Datum for this motor arm of a folding drone: the rotor axis, u outward, v toward the hull side when folded, z up from the underside. It turns 120° about a vertical pin at u −80, v 8.2, under a body lug whose face is at z 9.4.

The arm houses the hinge's spring (5.6 mm across, 6.25 free, 4.8 fitted, 27 N) and a sliding face cam (5.8 mm, 1.9 mm body, keys 7.1 x 1.6, 0.6 mm lift). The 2.95 mm pin enters from below; its head is 7 x 0.8 mm. Stops meet the end face at u −80, v −0.9 to 2.2, and the flank at v 8.9, 14 mm from the hinge. Within 17 mm of the hinge stay below z 10.5.

The motor's 14 mm base sits at z 4.3 on three M1.6, 10 mm circle. Under it stand a bearing flange, 6.2 x 0.6 mm, and the shaft's end, down to z 2.3; the leads leave it at u −5.2, v 0. A foot closes the arm below the motor; a cover closes the wire way. Four 0.7 mm leads go round the hinge into the hull. Rotor lift 1.3 N, landing 5 N up; 100,000 a year.

Here the hinge decides the shape. The knuckle is 10.8 mm across and 9.2 high, and becomes a cup that opens upward, so spring and cam lie in it during assembly. At 6.7 mm the cup is deeper than the free spring, so the cam's keys enter their ways before any load comes on. A 1 mm floor carries the spring, and the pin's head lies sunk beneath it.

With the cup filling the knuckle, the leads can't cross the axis. They leave through a window in the flank at v 8.9 and run round the knuckle in a trough, which takes up their slack when the arm folds. One slide in the mould forms window and trough.

The rest is an ABS channel with 1.1 mm walls, open below for the leads. Its top ramps down to 8.3 mm near the hinge to pass below the 10.5 mm limit. The motor stands in a 2.3 mm well on a 1.2 mm floor.

The model, in FreeCAD:

```python
"""Rear right arm."""

import math
import FreeCAD as App
import Part
from FreeCAD import Vector

WALL = 1.1
DRAFT = 1.0
PIN_DRAFT = 0.6
SMALL_PILOT, SMALL_BOSS = 1.1, 3.2  # thread-forming screws of covers and modules
M16_CLEAR = 1.8  # ISO 7045 M1.6, put in with thread lock
LENGTH, OFFSET, POD, KNUCKLE_D, KNUCKLE_H, SEAM = 80, 8.2, 6.6, 10.8, 9.2, 15
ARM_OUT, ARM_IN, ARM_EAVE, ARM_RIDGE, ARM_EDGE = -2, 8.9, 8.3, 10.8, 0.7
ARM_MID = (ARM_OUT + ARM_IN) / 2
ROOT_RAMP, ROOT_SKEW, ROOT_SLOPE, POD_SLOPE = -59.5, -38, 36, 23
POD_D, POD_WELL_D, POD_WELL, SEAT = 18.1, 15.2, 2.3, 1.2
CHANNEL, WIRE_SLOT = (-67.4, -9.6), (-70.4, 1.6, 5.6)  # the slot leads on from the channel into the root
COVER_SCREWS, CUP_H = [(-27, ARM_MID), (-56, ARM_MID)], 2.4
WINDOW_U, WINDOW_Z, GROOVE_D = (-72.5, -68.5), (2.4, 7.0), 8.4
ROOT_VENT = [(-70.5, 7, 0.5), (-68.5, 0.6, 0.5), (-63.5, 7, 0.5)]
POD_ROOM = POD_D - 2 * WALL - 0.1
CAM_D = 5.8
CAM_KEYS = (7.1, 1.6)
CAM_H = 1.9
CAM_BORE = 3.1
CAM_SLIDE_PLAY = 0.2
CAM_LIFT = 0.6
SPRING_D = 5.6
SPRING_FITTED = 4.8
CUP_DEPTH, CUP_FLOOR, HINGE_GAP = CAM_H + SPRING_FITTED, 1, 0.2  # the cup is deeper than the free spring, so that the cam's keys enter unloaded
HINGE_PIN_HEAD_D = 7
TUBE_D = 6.6
BOLT_R = 5
LEAD_HOLE = 2.1
MOTOR_BOLTS = [(BOLT_R * math.cos(math.radians(a)), BOLT_R * math.sin(math.radians(a))) for a in (0, 120, 240)]

CENTRE = [(0, 0)]
FLAT = App.Placement()
ALONG_X = App.Placement(Vector(), App.Rotation(Vector(1, 1, 1), 120))  # sketches in (y, z), heights in x
AHEAD = App.Placement(Vector(), App.Rotation(Vector(1, 0, 0), 90))  # sketches in (x, z), heights in -y


def slope(degrees):
    return math.tan(math.radians(degrees))


def oblong(x0, x1, y0, y1, radius=0):
    return [(x0, y0, radius), (x1, y0, radius), (x1, y1, radius), (x0, y1, radius)]


def centred(length, width, radius=0, x=0, y=0):
    return oblong(x - length / 2, x + length / 2, y - width / 2, y + width / 2, radius)


def outline(points, z, inset=0.0):
    """A wire at height z through the corners (x, y) or (x, y, radius), moved inward by inset."""
    if sum(a[0] * b[1] - a[1] * b[0] for a, b in zip(points, [*points[1:], points[0]])) < 0:
        points = points[::-1]
    corners = []
    for k, p in enumerate(points):
        before, after = points[k - 1], points[(k + 1) % len(points)]
        here = Vector(p[0], p[1], z)
        come = (here - Vector(before[0], before[1], z)).normalize()
        go = (Vector(after[0], after[1], z) - here).normalize()
        left = Vector(-come.y - go.y, come.x + go.x, 0) * (1 / (1 + come.dot(go)))
        turn = math.atan2(come.cross(go).z, come.dot(go))
        radius = max(p[2] - math.copysign(1, turn) * inset, 0.2) if len(p) > 2 and p[2] else 0
        here = here + left * inset
        reach = radius * abs(math.tan(turn / 2))
        middle = here + Vector(left).normalize() * math.copysign(radius / math.cos(turn / 2) - radius, turn)
        corners.append((here - come * reach, middle, here + go * reach) if radius else (here,))
    edges = []
    for corner, following in zip(corners, [*corners[1:], corners[0]]):
        if len(corner) > 1:
            edges.append(Part.Arc(*corner).toShape())
        edges.append(Part.LineSegment(corner[-1], following[0]).toShape())
    return Part.Wire(edges)


def pad(points, z0, z1, inset=0.0, draft=DRAFT, on=FLAT):
    """Extrudes an outline from z0 to z1, narrowing by the draft on the way."""
    base = outline(points, z0, inset)
    if draft:
        solid = Part.makeLoft([base, outline(points, z1, inset + abs(z1 - z0) * slope(draft))], True, True)
    else:
        solid = Part.Face(base).extrude(Vector(0, 0, z1 - z0))
    return solid.transformed(on.toMatrix())


def pocket(points, z0, z1, inset=0.0, draft=DRAFT, on=FLAT):
    """The room over an outline from its floor at z0 to z1, widening by the draft on the way."""
    return pad(points, z0, z1, inset, -draft, on)


def bosses(spots, d, z0, z1, draft=PIN_DRAFT, on=FLAT):
    """Round posts from z0 to z1, d across at z1 and wider by the draft at z0."""
    height = abs(z1 - z0)
    axis = Vector(0, 0, 1 if z1 > z0 else -1)
    posts = []
    for x, y in spots:
        if draft:
            posts.append(Part.makeCone(d / 2 + height * slope(draft), d / 2, height, Vector(x, y, z0), axis))
        else:
            posts.append(Part.makeCylinder(d / 2, height, Vector(x, y, z0), axis))
    shape = posts[0] if len(posts) == 1 else Part.makeCompound(posts)
    return shape.transformed(on.toMatrix())


def holes(spots, d, z0, z1, draft=0, on=FLAT):
    """Round holes from the mouth at z0 to the floor at z1."""
    return bosses(spots, d, z0, z1, draft, on)


def cam_way(play, z0, z1, draft, on):
    """A bore with two keyways, from its floor at z0 to z1."""
    return [
        holes(CENTRE, CAM_D + play, z1, z0, draft, on),
        pocket(centred(CAM_KEYS[0] + 0.2, CAM_KEYS[1] + play), z0, z1, draft=draft, on=on),
    ]


def spring_cup(on):
    """The keyways guide the sliding cam over the spring; the pin's head lies sunk under the floor."""
    return [
        holes(CENTRE, SPRING_D + 0.25, 0, CUP_DEPTH, 0.5, on),
        *cam_way(CAM_SLIDE_PLAY, CAM_H + CAM_LIFT + 0.2, -HINGE_GAP / 2, 0.5, on),
        holes(CENTRE, CAM_BORE, 0, CUP_DEPTH + CUP_FLOOR, on=on),
        holes(CENTRE, HINGE_PIN_HEAD_D + 0.3, CUP_DEPTH + CUP_FLOOR + 2, CUP_DEPTH + CUP_FLOOR, on=on),
    ]


def arm_beam(inset, u0, u1):
    """The beam from u0 to u1, or the room inside it; its top slopes outward, and ramps down to the root and to the pod."""
    lean, low = slope(DRAFT), -2 * inset
    section = [(ARM_OUT + lean * low, low), (ARM_IN - lean * low, low), (ARM_IN - lean * ARM_RIDGE, ARM_RIDGE, ARM_EDGE), (ARM_OUT + lean * ARM_EAVE, ARM_EAVE, ARM_EDGE)]
    beam = pad(section, u0, u1, inset, draft=0, on=ALONG_X)
    ramp = App.Placement(Vector(ROOT_RAMP, ARM_IN, 0), App.Rotation(Vector(0, 0, 1), ROOT_SKEW)) * AHEAD
    beam = beam.cut(pad([(-40, ARM_EAVE), (0, ARM_EAVE), (6 / slope(ROOT_SLOPE), ARM_EAVE + 6), (-40, ARM_EAVE + 6)], -30, 30, -inset, draft=0, on=ramp))
    return beam.cut(pad([(CHANNEL[1], POD), (5, POD), (5, POD + 6), (CHANNEL[1] - 6 / slope(POD_SLOPE), POD + 6)], -15, 15, -inset, draft=0, on=AHEAD))


def arm_window():
    """The wire way out of a rear root, between two flanges; it runs on round the knuckle as a trough. A slide forms it."""
    root = -LENGTH
    window = pad(oblong(root - KNUCKLE_D, WINDOW_U[1], *WINDOW_Z), -ARM_IN + 1.5, -ARM_IN - 8, inset=-0.1, draft=-DRAFT, on=AHEAD)
    window = window.cut(holes([(root, OFFSET)], GROOVE_D, 0, KNUCKLE_H))
    window = window.cut(pad(oblong(root - GROOVE_D / 2, root + GROOVE_D / 2, 0, OFFSET), 0, KNUCKLE_H, draft=0))
    window = window.fuse(pad(oblong(*WINDOW_U, *WINDOW_Z, 0.5), 0, -ARM_IN - 8, inset=0.1, draft=-DRAFT, on=AHEAD))
    return window.removeSplitter()


def knuckle_plane():
    """On the rim of the spring's cup, with z down into it."""
    return App.Placement(Vector(-LENGTH, OFFSET, KNUCKLE_H), App.Rotation(Vector(1, 0, 0), 180))


def root_vent():
    return pad(ROOT_VENT, WINDOW_Z[1] - 0.7, ARM_RIDGE + 1, draft=0)


POD_PORT = oblong(CHANNEL[1] - 1, -6, -0.6, 3.4)
HEEL_POCKET = oblong(-78.6, WINDOW_U[0] - 1.2, 0, 3.4, 0.8)
ROOT_PORT = oblong(WIRE_SLOT[0], CHANNEL[0] + 1, *WIRE_SLOT[1:], 0.6)


def arm_part():
    root, seat = -LENGTH, POD - POD_WELL
    part = arm_beam(0, root - 1, 0)
    end = [(root, ARM_IN + 1), (root, ARM_OUT + 1), (root + 5, ARM_OUT - 1)]
    part = part.common(pad([(2, ARM_OUT - 1), (2, ARM_IN + 1.1), *end], 0, ARM_RIDGE + 1))
    groove = pad(oblong(-SEAM - 0.2, -SEAM + 0.2, -12, 12), 0, 12, draft=0)
    part = part.cut(groove.cut(arm_beam(0.15, -SEAM - 1, -SEAM + 1)))
    # The seam edge of the pod's cone is turned into the beam
    pod = bosses(CENTRE, POD_D - 2 * POD * slope(DRAFT), 0, POD, draft=DRAFT)
    part = part.fuse(pod.rotated(Vector(), Vector(0, 0, 1), 180))
    part = part.fuse(bosses([(root, OFFSET)], KNUCKLE_D - 2 * KNUCKLE_H * slope(DRAFT), 0, KNUCKLE_H, draft=DRAFT))
    part = part.removeSplitter()
    # Wire channel with the bosses of its cover
    channel = arm_beam(WALL, CHANNEL[0] - 1, CHANNEL[1] + 1)
    channel = channel.common(pad(oblong(*CHANNEL, -12, 12), -0.5, 12))
    channel = channel.cut(bosses(COVER_SCREWS, SMALL_BOSS, 12, CUP_H))
    cuts = [
        channel,
        holes(COVER_SCREWS, SMALL_PILOT, CUP_H, CUP_H + 4.8),
        # Pod: a well for the motor over a room for its screws and leads
        holes(CENTRE, POD_WELL_D, POD, seat),
        holes(CENTRE, POD_ROOM, 0, seat - SEAT, draft=DRAFT),
        pocket(POD_PORT, seat - SEAT - 0.1, -1),
        holes(CENTRE, TUBE_D, 0, seat),
        holes(MOTOR_BOLTS, M16_CLEAR, 0, seat),
        holes([(-BOLT_R - 0.4, 0)], LEAD_HOLE + 0.1, 0, seat),
        # Root: a port from below leads the wires on from the channel
        pocket(ROOT_PORT, WINDOW_Z[1] - 0.5, -1),
        *spring_cup(knuckle_plane()),
        pocket(HEEL_POCKET, ARM_EAVE - 1.3, -1),
        arm_window(),
        root_vent(),
    ]
    for tool in cuts:
        part = part.cut(tool)
    return part.removeSplitter()


result = arm_part()
Part.show(result)
```
